Design the bracket that holds a rubber pivot bush on a vehicle frame. The same bracket serves suspension arms, dampers and the drive unit, 17 times per vehicle, so 17,000 a year.

Take the mounting face as z = 0. It is a side of a steel box tube, 63.5 or 38.1 mm wide, or a steel plate. The pivot axis lies 36 mm above it. The bush has an inner steel tube 51 mm long for an M12 bolt, and this tube must be gripped so that only the rubber twists. Round it turns an eye up to 42 mm in diameter and 44 mm long.

The worst loads are 10 kN square to the axis, from a damper at full bump, and 2 kN along it, from braking. Expect road spray.

A U folded from one 4.76 mm S235 blank gives two cheeks and a base for welding in a single piece, which pays at 17,000 a year. The cheeks stand 51.6 mm apart. The 51 mm tube therefore slips in, and the bolt draws the cheeks onto its ends. The bracket is painted after welding against the road spray. Only a spot 22 mm across round each hole, on both faces of each cheek, is masked: there the tube's 19 mm ends, the bolt's head and its nut bear on bare steel, so that the grip does not settle. Wax seals the rim of each spot once the bolt is tight.

The blank is 40 mm wide, and the bolt holes are 12.3 mm. Under 10 kN each cheek bears 5 kN on 12 × 4.76 mm, or 88 MPa. The 2 kN along the axis bends the cheeks, held at base and bolt, to about 105 MPa at the fold and 150 MPa beside the bolt hole. The base's inner face is 31 mm below the axis, so the 42 mm eye turns with 10 mm to spare. The cheeks end 19 mm above the axis, with corners rounded to 16 mm.

The part in build123d (millimetres):

```python
"""Clevis. Its base lies on z = 0, and its bolt along x."""

from build123d import *

PLATE = 4.76
EYE = 36
CLEVIS_W = 40
BUSH_L = 51
CLEVIS_GAP = BUSH_L + 0.6
CUT = Mode.SUBTRACT
X = Vector(1, 0, 0)
Z = Vector(0, 0, 1)


def holes(d, starts, way, depth):
    add([Solid.make_cylinder(d / 2, depth, Plane(p, z_dir=way)) for p in starts], mode=CUT)


def outline(points):
    """A face through corners (u, v) or (u, v, radius)."""
    face = Face(Wire.make_polygon([p[:2] for p in points]))
    for u, v, r in (p for p in points if len(p) == 3):
        face = face.fillet_2d(r, [face.vertices().sort_by_distance((u, v, 0))[0]])
    return face if face.normal_at().Z > 0 else -face


def folded(points, t, r=None):
    """The section of a folded sheet: the points are one face, and the metal lies to their left."""
    r = r or t
    path = [Vector(p) for p in points]
    ways = [(b - a).normalized() for a, b in zip(path, path[1:])]
    face, back = [], []
    for p, u, v in zip(path, [ways[0], *ways], [*ways, ways[-1]]):
        q, turn = p + Z.cross(u + v) * (t / (1 + u.dot(v))), u.cross(v).Z
        near, far = ((), ()) if abs(turn) < 1e-6 else ((r + t,), (r,)) if turn > 0 else ((r,), (r + t,))
        face.append((p.X, p.Y, *near))
        back.append((q.X, q.Y, *far))
    return outline(face + back[::-1])


half = CLEVIS_GAP / 2 + PLATE
with BuildPart() as part:
    extrude(Plane.XZ * folded([(-half, EYE + 19), (-half, 0), (half, 0), (half, EYE + 19)], PLATE), CLEVIS_W / 2, both=True)
    fillet(part.edges().filter_by(Axis.X).group_by(Axis.Z)[-1], 16)
    holes(12.3, [(-half, 0, EYE)], X, 2 * half)

result = part.part
```
